A hood over the live joints where the power lead enters a motor. Datum: front face of the rear bracket's ear, positive toward the motor's front; x is measured from the shaft's axis.

- Ear: reaches x = 45.5 and is 38 mm wide, with M2.5 threads at (35, ±15).
- Motor body: a flat at x = 30.1, falling away forward by 0.5°.
- To cover: a board tongue 18 mm wide, out to x = 35.5, from 3.4 to 4.4 mm; an earth screw at (39.8, -5).
- Lead: 6 mm, leaving forward beside the body and clear of a flange that reaches x = 30. Its jacket ends 9 mm inside the outer face. The grommet suits a 9 mm hole in a 2 mm wall and is 11.5 mm across.
- Rigid parts may reach x = 55; the flange starts 46 mm ahead.
- 200 V, IP44, flame class V0. Sealant is allowed at the joints.
- 50,000 pieces each year.

The hood insulates 200 V joints, so it is moulded in flame-retardant PBT with 30% glass. Two sides need no wall: it is open toward the body and toward the ear, which close it. One core then forms the room and the sealing edges. The edge on the body is cut at the same 0.5° as the flat, so a thin bead of silicone can seal it.

It is 24 mm long, 23 mm wide and flush with the ear at x = 45.5. The 2 mm walls leave 19 mm inside for the 18 mm tongue. The length gives the wires room to spread from the jacket to their joints.

The lead's 9 mm hole is in the front wall at x = 36.8. There the grommet's rim clears the body by about 1 mm, and the lead passes nearly 4 mm outside the flange. Two lugs, 2.5 mm thick, take the screws.

The part in CadQuery (millimetres):

```python
"""Power outlet.

Z runs along the shaft, + toward the motor's front. The ear's front face, the brief's datum, lies at z = BODY_REAR (-55), not at 0.
"""

import math
import cadquery as cq

MOULD_DRAFT = 0.5
INSIDE_R = 0.5  # inside corners of mouldings and castings
BODY_REAR = -55
M25_CLEAR = 2.9
EAR_TOP = 45.5
CARRIER_R = 23
COVER_EDGE_R = 0.8
OUTLET_FOOT, OUTLET_W, OUTLET_FRONT, OUTLET_WALL = 30.1, 23, -31, 2
OUTLET_SCREW_AT, OUTLET_LUG_T, OUTLET_LUG_W = (35, 15), 2.5, 7
POWER_LEAD_X = 36.8
GROMMET_HOLE = 9


def level(z):
    return cq.Workplane("XY", origin=(0, 0, z))


def slope(degrees):
    return math.tan(math.radians(degrees))


def pair(x, y):
    return [(x, y), (x, -y)]


OUTLET_HOLES = pair(*OUTLET_SCREW_AT)


def outlet_section(inset):
    length = EAR_TOP - CARRIER_R
    return (
        cq.Sketch()
        .push([(EAR_TOP - inset - length / 2, 0)])
        .rect(length, OUTLET_W - 2 * inset)
        .reset()
        .vertices()
        .fillet(3.5 - inset)
        .reset()
    )


def drafted(section, start, end, angle):
    """A section drawn from one level up to another, narrowing on its way."""
    return level(start).placeSketch(section).extrude(end - start, taper=angle)


cover = (
    drafted(outlet_section(0), BODY_REAR, OUTLET_FRONT, MOULD_DRAFT)
    .faces(">Z")
    .edges()
    .fillet(COVER_EDGE_R)
)

lugs = (
    level(BODY_REAR)
    .moveTo(OUTLET_SCREW_AT[0], 0)
    .slot2D(2 * OUTLET_SCREW_AT[1] + OUTLET_LUG_W, OUTLET_LUG_W, 90)
    .pushPoints(OUTLET_HOLES)
    .circle(M25_CLEAR / 2)
    .extrude(OUTLET_LUG_T)
)

cavity = (
    drafted(outlet_section(OUTLET_WALL), BODY_REAR, OUTLET_FRONT - OUTLET_WALL, MOULD_DRAFT)
    .faces(">Z")
    .edges()
    .fillet(INSIDE_R)
)

# open toward the body, and lying on it
body_side = (
    cq.Workplane("XZ")
    .polyline(
        [
            (0, BODY_REAR),
            (OUTLET_FOOT, BODY_REAR),
            (OUTLET_FOOT - (OUTLET_FRONT - BODY_REAR) * slope(MOULD_DRAFT), OUTLET_FRONT),
            (0, OUTLET_FRONT),
        ]
    )
    .close()
    .extrude(OUTLET_W, both=True)
)

grommet_hole = (
    level(OUTLET_FRONT)
    .moveTo(POWER_LEAD_X, 0)
    .circle(GROMMET_HOLE / 2)
    .extrude(-OUTLET_WALL)
)

result = cover.union(lugs).cut(cavity).cut(body_side).cut(grommet_hole)
```
